- Carries a micro servo under a robot's upper deck. The servo wags a light brush in front.
- Datum: servo shaft axis, at the rear face of the servo's flange. x is across, y to the rear, z up.
- Deck underside at z = 14.5. Two M3 bolts come down there at x = ±7.2, y = 10.5, with heads 2.4 mm high at the lower end.
- Servo body: x −6.1 to 16.7, z ±6.1, reaching 15.9 mm behind the flange face. Flange holes at x = −8.6 and 19.2, for 2 mm screws.
- The servo goes in from below, after the bolts are tight.
- Worst load: servo stalled, 0.2 N m about its shaft.
- Indoors. One per robot, 20 a year.

A stalled servo pulls at its two screws with 0.2 / 0.0278 = 7.2 N, one up and one down. The bracket takes this in a fork 6 mm thick, whose two legs stand beside the servo body. The fork is open below so that the servo can be pushed up into it, with 0.3 mm clearance at the sides and top.

A 4 mm plate on top runs back to the deck bolts. Their heads end 8.1 mm above the shaft and the servo's top is at 6.1 mm, so 2 mm remains.

The flange screws cut into 1.6 mm pilot holes through the full 6 mm.

It is printed in PETG on the face that takes the servo. That face comes out flat, nothing overhangs except small holes, and the legs are pulled along their layers rather than across them.

The part in CadQuery (millimetres):

```python
"""Brush bracket. Hangs under the upper deck on the two M3 bolts there."""

import cadquery as cq

M3_CLEAR = 3.4
PILOT_2 = 1.6
WHEEL_D = 65
AXLE_Z = WHEEL_D / 2
GEARBOX_H = 22.4
SHEET = 3
DECK_GAP = 30
LOWER_Z = AXLE_Z + GEARBOX_H / 2
LOWER_TOP = LOWER_Z + SHEET
UPPER_Z = LOWER_TOP + DECK_GAP
SERVO_BODY = ((-6.1, 16.7), (-6.1, 6.1), (-15.9, 6.8))
SERVO_HOLES = (-8.6, 19.2)
SERVO_PLAY = 0.3
SERVO_SEAT = (-12, 22.6)
BRUSH_Y = -57
BRUSH_Z = 62.2
BRACKET_T, BRACKET_W, BRACKET_LEG, BRACKET_BACK = 4, 23, 6, -42.5
NECK_BOLTS = [(-7.2, -46.5), (7.2, -46.5)]


def block(xs, ys, zs):
    """A box between the given faces."""
    size = [b - a for a, b in (xs, ys, zs)]
    return cq.Workplane("XY", origin=(xs[0], ys[0], zs[0])).box(*size, centered=False)


def about(size, middle=0):
    return middle - size / 2, middle + size / 2


top, (body_x, body_z, _) = UPPER_Z - BRUSH_Z, SERVO_BODY
bracket = (
    block(SERVO_SEAT, (0, BRACKET_LEG), (body_z[0], top))
    .union(block(about(BRACKET_W), (0, BRACKET_BACK - BRUSH_Y), (top - BRACKET_T, top)))
    .edges("|Z").edges(">Y").fillet(3)
    .cut(block((body_x[0] - SERVO_PLAY, body_x[1] + SERVO_PLAY), (0, BRACKET_LEG), (body_z[0], body_z[1] + SERVO_PLAY)))
)
bracket = (
    bracket.copyWorkplane(cq.Workplane("XZ"))
    .pushPoints([(x, 0) for x in SERVO_HOLES])
    .circle(PILOT_2 / 2)
    .cutBlind(-BRACKET_LEG)
)
bracket = (
    bracket.copyWorkplane(cq.Workplane("XY", origin=(0, -BRUSH_Y, top)))
    .pushPoints(NECK_BOLTS)
    .hole(M3_CLEAR, BRACKET_T)
)

result = bracket
```
